I need the hard stop for a robot's turning frame. It sits in a blind vertical hole in the frame, open downwards, 60 mm wide and 120 mm deep, 296 mm from the turning axis. Take the hole's mouth as datum. A lug on the fixed base reaches up to 112 mm below it, and the base's roof lies about 140 mm below. The lug is about 45 mm wide, and the frame must turn 170° each way from the side opposite it. Where the two meet, your part wears a polyurethane sleeve of 43 mm bore, 54 mm outside and 26 mm length. An M12 set screw comes in from the side, 94 mm above the mouth, to keep the part from falling out. The drive can press it on the lug with 30 kN. Once, in a crash, it must absorb 7.7 kJ, and it is then replaced. We build 1,500 a year.

The pin must stay elastic at 30 kN and bend without breaking in a crash. I turn it from 42CrMo4 and temper it to 32 HRC, which keeps it tough.

The shank is 59.6 mm thick, for a loose fit in the hole. Even with the load at the very tip, 136 mm below the mouth, the drive causes 30,000 x 136 / 20,800 = 196 MPa. At a yield stress of about 820 MPa the shank bends fully at 59.6³/6 x 820 = 29 kNm, and a little over 15° of bend then takes the 7.7 kJ.

The tip is thinned to 44 mm for the sleeve, which stretches over a 47 mm collar and stays there. The sleeve's 54 mm lets the frame pass 170°, while the bare shank would touch just before. A 16 mm cone leads from tip to shank. The set screw enters a groove 14 mm wide and 2.8 mm deep, far up the hole, where little of the bending is left.

The model, in CadQuery:

```python
"""Stop pin. z runs up from its tip, and the hole's mouth is at z = 136.

STOP_Z and STOP_SCREW_Z are the heights of the mouth and of the set screw above the floor that the robot stands on.
"""

import cadquery as cq

STOP_FIT = 0.4
STOP_Z = 336
STOP_D = 60
STOP_LENGTH = 136
STOP_COLLAR = (47, 4)
STOP_TIP = (44, 30)
STOP_CONE = 16
STOP_SOCKET = 120
STOP_GROOVE = (54, 14)
STOP_SCREW_Z = 430

STOP_END, STOP_SHANK = STOP_LENGTH + STOP_SOCKET, (STOP_D - STOP_FIT) / 2
STOP_GROOVE_Z = STOP_LENGTH + STOP_SCREW_Z - STOP_Z - STOP_GROOVE[1] / 2
STOP_PIN = [
    (0, 0),
    (STOP_COLLAR[0] / 2, 0),
    (STOP_COLLAR[0] / 2, STOP_COLLAR[1]),
    (STOP_TIP[0] / 2, STOP_COLLAR[1]),
    (STOP_TIP[0] / 2, STOP_TIP[1]),
    (STOP_SHANK, STOP_TIP[1] + STOP_CONE),
    (STOP_SHANK, STOP_END),
    (0, STOP_END),
]

pin = (
    cq.Workplane("XZ")
    .polyline(STOP_PIN)
    .close()
    .revolve(360, (0, 0, 0), (0, 1, 0))
    .faces("<Z or >Z")
    .edges()
    .chamfer(1)
)

# the set screw bears in this groove
groove = (
    cq.Workplane("XY")
    .workplane(offset=STOP_GROOVE_Z)
    .circle(STOP_D / 2)
    .circle(STOP_GROOVE[0] / 2)
    .extrude(STOP_GROOVE[1])
)

result = pin.cut(groove)
```
